Under the end of each arm of a six-rotor drone hangs the motor's speed controller. The piece wanted here carries it and also closes the motor mount from below.

- Above: two clamp blocks, 6 mm long and 30 mm wide, centred 24.5 mm either side of the rotor's axis along the arm.
- Four M2.5 bolts come down through them at 49 × 25 mm. Their nuts, 5 mm across flats, tighten against this piece.
- Below: a controller 55 mm long, 19 mm wide and 10 mm high, weighing 26 g, with its middle 7.5 mm inward of the rotor's axis. It has no screw holes, and must come off without undoing the mount.
- Hard landings reach about 10 g.
- Dry outdoor air, dust, motor vibration.
- Keep it light, as it sits far out on the arm.
- Quantity: 1,800 a year.

At 10 g the controller pulls with only 2.6 N, so the bolts' clamping matters more here than the hanging load. A flat plate of 1.5 mm phenolic laminate does both jobs. It is routed from sheet, needs no mould and insulates the controller.

Its size follows the clamps: 56 × 30 mm covers both blocks and leaves 3.5 mm from each bolt's centre to the end. The corners are rounded to 3 mm. Bolt holes are 2.7 mm.

Since the controller has no holes, cable ties hold it. Two slots, 34 mm long and 2.5 mm wide, run along its sides with their inner edges 19 mm apart, so a tie comes up tight against the case. Their length lets the ties be placed clear of the controller's taller or softer spots. Cutting two ties frees it, and the four bolts stay tight. Three round holes, of 9, 6 and 9 mm, lie on the centre line.

The model, in build123d:

```python
"""Mount plate."""

from build123d import *

M25_CLEAR = 2.7
PLATE_ROUND = 3
TIE_SLOT_W = 2.5
MOUNT_W = 30
MOUNT_BOLTS = (49, 25)
MOUNT_PLATE_T = 1.5
MOUNT_PLATE_L = 56
MOUNT_SLOT_L = 34
MOUNT_HOLES = ((-13, 9), (0, 6), (13, 9))  # place and size
ESC_W = 19
CUT = Mode.SUBTRACT

with BuildPart() as plate:
    with BuildSketch():
        RectangleRounded(MOUNT_PLATE_L, MOUNT_W, PLATE_ROUND)
        with GridLocations(0, ESC_W + TIE_SLOT_W, 1, 2):
            SlotOverall(MOUNT_SLOT_L, TIE_SLOT_W, mode=CUT)
        for x, d in MOUNT_HOLES:
            with Locations((x, 0)):
                Circle(d / 2, mode=CUT)
        with GridLocations(*MOUNT_BOLTS, 2, 2):
            Circle(M25_CLEAR / 2, mode=CUT)
    extrude(amount=MOUNT_PLATE_T)

result = plate.part
```
